A robot's torso frame has a hip plate below, a shoulder plate above and one upright on each side. Please design the left upright. Measure from the middle of the hip plate's top face.

- Hip: M4 screws from above at 46 and 74 out, 15 ahead and behind; a 20 mm cable way at 60 out.
- Shoulder plate: its underside is 204.8 up; M4 screws from above at 74 out, 15 ahead and behind.
- Chest shell: M4 screws from behind at 60 out, 41 ahead, 32.4 and 92.4 up.
- Back shell: M4 screws from behind at 73 out, 25 behind, 25.4, 87.4 and 149.4 up.
- Screen bracket: its side face is 83 out; M3 screws from outside, 28 ahead, 139.4 and 177.4 up.

A push of 17 N at the head, 347 up, is the most before the robot tips; both uprights share it. All hip screws must be reachable from above with the upright in place. Volume: 1,500 a year.

Five neighbours meet here on five different faces, which suits one bent sheet. I use 1.52 mm DC01, laser-cut and zinc plated. The web stands against the screen bracket at 83 mm, and four flanges turn inward from its edges to hip, shoulder plate, chest and back.

Strength isn't the issue. From front or back, the push gives 17 x 347 / 2 = 2,950 N mm for each upright. The web is narrowest at its foot, 44 mm, and has 1.52 x 44² / 6 = 490 mm³ there, so it sees 6 MPa. A push from the side is harder on it, because it bends the sheet across its thickness. If the foot alone resists, without help from the top joint or the shells, it takes 17 / 2 x 204.8 = 1,740 N mm on 44 x 1.52² / 6 = 16.9 mm³. That is 103 MPa, and DC01 yields at 140 MPa or more.

Access settles the fastenings. Where screws arrive from the far side of a closed shell or plate, clinch nuts sit in the flange: two at the top and three at the back. The top pair lies exactly over the outer hip screws, so a long hex blade passes through the nuts and reaches them. The hip and chest flanges have plain 4.5 mm holes, because their threads lie in the pieces beyond. Two upright slots, 60 x 22 mm, open the web.

CAD program (CadQuery, mm):

```python
"""Left upright.

X points to the robot's left, Y backward, Z up from the floor. The brief's datum, the middle of the hip plate's top face, lies at (0, 0, 482.58).
"""

import math
import cadquery as cq

SIDES = (1, -1)
M3_CLEAR, M4_CLEAR = 3.4, 4.5
CLINCH_HOLE = {3: 4.2, 4: 5.4, 6: 8.7}
SHEET = 1.52
PLATE_T = 2.66
FLANGE_T = 4.76
LEG_X = 60
LEG_FLANGE_Z = 476.3
LEG_FLANGE_HOLES = (28, 30)
LEG_WAY_D = 20
HIP_PLATE_Z = LEG_FLANGE_Z + FLANGE_T
UPRIGHT_X, UPRIGHT_HALF, UPRIGHT_FRONT = 83, 22, -38  # inner face, half width of its foot, front edge
FRONT_SCREW_X, FRONT_SCREW_Z, REAR_SCREW_X, REAR_SCREW_Z = 60, (515, 575), 73, (508, 570, 632)
SHOULDER_PLATE_Z = 690
NECK_Z = SHOULDER_PLATE_Z - PLATE_T
BRACKET_SCREWS = [(-28, 622), (-28, 660)]


def corners(size, centre=(0, 0)):
    return [(centre[0] + i * size[0] / 2, centre[1] + j * size[1] / 2) for i in SIDES for j in SIDES]


FRONT_POSTS = [(FRONT_SCREW_X, z) for z in FRONT_SCREW_Z]
REAR_WELLS = [(REAR_SCREW_X, z) for z in REAR_SCREW_Z]
HIP_SCREWS = corners(LEG_FLANGE_HOLES, (LEG_X, 0))
TOP_SCREWS = [(x, y) for x, y in HIP_SCREWS if x > LEG_X]  # a long hex blade reaches the outer hip screws through their nuts


def flange(at, out, length, reach, plane, holes, radius=3):
    """A bend, of inside radius SHEET, along an edge of the web, and the flat beyond it. at: the middle of the edge (y, z); out: the way the flange faces (y, z); holes: (point in the named plane, diameter)."""
    y, z = at
    inner, outer = SHEET, 2 * SHEET
    mid = math.sqrt(0.5)
    section = cq.Plane(origin=(UPRIGHT_X - SHEET, y, z), xDir=(-1, 0, 0), normal=(0, out[1], -out[0]))
    piece = (
        cq.Workplane(section)
        .moveTo(-outer, 0)
        .threePointArc((-outer * mid, outer * mid), (0, outer))
        .lineTo(reach, outer)
        .lineTo(reach, inner)
        .lineTo(0, inner)
        .threePointArc((-inner * mid, inner * mid), (-inner, 0))
        .close()
        .extrude(length / 2, both=True)
        .faces("<X")
        .edges(cq.selectors.ParallelDirSelector(cq.Vector(0, *out)))
        .fillet(radius)
    )
    origin = (0, 0, z) if plane == "XY" else (0, y, 0)
    for point, d in holes:
        piece = piece.cut(
            cq.Workplane(plane, origin=origin).pushPoints([point]).circle(d / 2).extrude(3 * SHEET, both=True)
        )
    return piece


def upright():
    """The left side of the torso's frame, with flanges for hip, shoulder plate and both shells."""
    low, high, half = HIP_PLATE_Z + 3 * SHEET, NECK_Z - 2 * SHEET, UPRIGHT_HALF
    frame = (
        cq.Workplane("YZ", origin=(UPRIGHT_X, 0, 0))
        .polyline([
            (-half, low), (half, low), (half, high), (-half, high), (-half, high - 6),
            (UPRIGHT_FRONT, high - 16), (UPRIGHT_FRONT, low + 18), (-half, low + 6),
        ])
        .close()
        .pushPoints(BRACKET_SCREWS)
        .circle(M3_CLEAR / 2)
        .pushPoints([(-6, 550), (0, 640)])
        .slot2D(60, 22, 90)
        .extrude(SHEET)
    )
    front, rear = sum(FRONT_SCREW_Z) / 2, (REAR_SCREW_Z[0] + REAR_SCREW_Z[-1]) / 2
    for at, out, length, reach, plane, holes in (
            ((0, low), (0, -1), 2 * half, 44, "XY", [(p, M4_CLEAR) for p in HIP_SCREWS] + [((LEG_X, 0), LEG_WAY_D)]),
            ((0, high), (0, 1), 2 * half, 16, "XY", [(p, CLINCH_HOLE[4]) for p in TOP_SCREWS]),
            ((UPRIGHT_FRONT, front), (-1, 0), FRONT_SCREW_Z[1] - FRONT_SCREW_Z[0] + 16, 29, "XZ", [(p, M4_CLEAR) for p in FRONT_POSTS]),
            ((half, rear), (1, 0), REAR_SCREW_Z[-1] - REAR_SCREW_Z[0] + 18, 16, "XZ", [(p, CLINCH_HOLE[4]) for p in REAR_WELLS])):
        frame = frame.union(flange(at, out, length, reach, plane, holes))
    return frame


result = upright()
```
